Users should see their samples through the sides of a carousel's lid. With y from the carousel's axis and z from the deck, the pane closes the side from the front pane's inner face at y = −222 mm to the lid's rear at 194. It runs from the top of a side rail at z = 63 to the underside of the top pane at 119.5. At the rear, from y = 172 on, that rail rises to z = 84. The pane is bonded to the front and top panes, and an M3 screw in the aluminium rear panel holds it at y = 182, z = 100. The lab's temperature varies by about 20 °C. 80 a year.

Clear cast acrylic, 3 mm thick, gives the view and takes solvent cement, so the lid's corners need no metal trim. The outline is routed, not laser-cut: a laser leaves stress in the edge, and cement would craze it. Annealing at 80 °C takes out what remains.

The lower edge lies along the rail. At the rear it is cut away round the rail's rise, with 0.5 mm of gap and rounded corners, because a sharp inside corner starts cracks in acrylic.

Over 416 mm and 20 °C, acrylic grows about 0.4 mm more than aluminium. The single screw hole is therefore 4 mm for an M3 screw, which leaves 0.5 mm all round.

The model, in build123d:

```python
"""Side pane. x runs rearward, y up."""

import math
from build123d import *

UP = (0, 0, 1)
DOWN = (0, 0, -1)


def grid(xs, ys, zs):
    return [(x, y, z) for x in xs for y in ys for z in zs]


TRAY_REAR = 194
LID_HALF = 177.5
LID_TOP = 122.5
PANE_T = 3
LID_FRONT = -222
RAIL_TOP = 63
PANE_UNDER = LID_TOP - PANE_T
GUSSET_TOP = 84
GUSSET_Y = 172
PANE_SCREWS = grid((LID_HALF,), (182,), (100,))
PANE_HOLE = 4


def outline(points, plane=Plane.XY):
    """A face through (x, y) or (x, y, corner radius) points."""
    corners, ends = [Vector(p[0], p[1]) for p in points], []
    for k, (point, corner) in enumerate(zip(points, corners)):
        radius = point[2] if len(point) > 2 else 0
        before, after = (corners[k - 1] - corner).normalized(), (corners[(k + 1) % len(corners)] - corner).normalized()
        half = math.radians(before.get_angle(after)) / 2
        back = radius / math.tan(half) if radius else 0
        middle = corner + (before + after).normalized() * (radius / math.sin(half) - radius) if radius else None
        ends.append((corner + before * back, middle, corner + after * back))
    with BuildSketch(plane) as face:
        with BuildLine():
            for k, (start, middle, end) in enumerate(ends):
                if (start - ends[k - 1][2]).length > 1e-6:
                    Line(ends[k - 1][2], start)
                if middle is not None:
                    ThreePointArc(start, middle, end)
        make_face()
    return face.sketch


def turn(profile, mode=Mode.ADD):
    """Revolves (radius, z) points about the z axis."""
    revolve(outline(profile, Plane.XZ), Axis.Z, mode=mode)


def facing(way, points, frame=Location()):
    return [frame * Plane(point, z_dir=way).location for point in points]


def holes(shape, way, points):
    """Sinks a hole of this shape at each point of the face that looks this way."""
    with BuildPart() as tool:
        turn([(0, 0), *shape, (0, shape[-1][1])] if shape[-1][0] else [(0, 0), *shape])
    with Locations(*facing(way, points)):
        add(tool.part, mode=Mode.SUBTRACT)


def plain(diameter, depth):
    return [(diameter / 2, 0), (diameter / 2, -depth)]


def flat(points):
    """Points on the lid's side, as they lie on the flat piece."""
    return [(y, z, 0) for _, y, z in points]


with BuildPart() as pane:
    extrude(outline([(LID_FRONT, RAIL_TOP), (GUSSET_Y - 0.5, RAIL_TOP, 2.5), (GUSSET_Y - 0.5, GUSSET_TOP + 0.5, 2), (TRAY_REAR, GUSSET_TOP + 0.5), (TRAY_REAR, PANE_UNDER), (LID_FRONT, PANE_UNDER)]), PANE_T, dir=UP)
    holes(plain(PANE_HOLE, PANE_T), DOWN, flat(PANE_SCREWS))

result = pane.part
```
